Two motor controllers of a 48 V forklift, rated 450 A each, must pass their heat to a 20 mm steel bulkhead that carries them. This part lies between.

From the point midway between the controllers:

- Their centres are 92.5 to either side. Each base is 170 wide and 236 high, with screw holes for M6 at ±75 across and ±108 up from its own centre.
- A contactor begins 193.5 to one side.
- A seat bracket lies 161 above, a motor mount 168 below.
- The controllers should go in as one pre-assembled unit, from above, in a narrow motor bay.
- Vibration from driving; air at hall temperature.
- 300 a year.

Heat has to spread sideways before it enters the steel, which conducts it poorly. Aluminium 6061-T6 carries it about three times as well, so a 10 mm plate of it backs both controllers at once.

It measures 365 by 300. That covers both bases with 5 to spare at the sides, stays 11 off the contactor and 11 under the seat bracket.

The eight controller screws thread into the plate itself. The M6 screws find 8 mm of thread, and both controllers are fitted on the bench. Four M8 screws then hold the unit to the bulkhead. They sit at ±162.5 and ±135, above and below the bases, so they can be reached with the controllers in place.

The plate is flat, laser-cut and drilled, with no machining of its faces. It is left unpainted, because paint would hinder the heat. Air hinders it more: unmachined faces touch only in places, and 0.1 mm of air (0.026 W/mK) resists as much as 640 mm of this aluminium (167 W/mK). So each face of the plate gets a thin, even coat of thermal paste before it is screwed to its neighbour. In the same gap, paste of 1 W/mK resists only as much as 17 mm of the aluminium. The unit is lowered 5 clear of the bulkhead and then pressed against it, so that the coat on its back isn't wiped off.

CAD program (FreeCAD, mm):

```python
"""Cooling plate. The point midway between the controllers is at y = -77.5, z = 660, with z up; x = 0 is the bulkhead's face, and the controllers lie toward -x.
Both faces get thermal paste when the plate is fitted."""

import FreeCAD as App
import Part
from FreeCAD import Vector

FORE = Vector(1, 0, 0)


def grid(ys, zs):
    """Every point with one of these y and z."""
    return [(y, z) for y in ys for z in zs]


def about(middle, half):
    return (middle + half, middle - half)


COOLER_T, INVERTER_YS, INVERTER_Z = 10, (15, -170), 660

CLEAR = {3: 3.4, 4: 4.5, 5: 5.5, 6: 6.6, 8: 9, 10: 11, 12: 13.5, 16: 17.5}
COOLER_FIX = grid((-240, 85), about(INVERTER_Z, 135))
INVERTER_FIX = [p for y in INVERTER_YS for p in grid(about(y, 75), about(INVERTER_Z, 108))]


def holes(points, d):
    """Holes of that diameter through the plate."""
    return [Part.makeCylinder(d / 2, COOLER_T + 2, Vector(-COOLER_T - 1, y, z), FORE) for y, z in points]


plate = Part.makeBox(COOLER_T, 105 + 260, 2 * 150, Vector(-COOLER_T, -260, INVERTER_Z - 150))
corners = [e for e in plate.Edges if e.BoundBox.XLength > COOLER_T / 2]
plate = plate.makeFillet(8, corners)

# Clearance holes through the clamped piece
plate = plate.cut(holes(COOLER_FIX, CLEAR[8]))
# Tapped holes through that thickness
plate = plate.cut(holes(INVERTER_FIX, 6))

result = plate
Part.show(result)
```
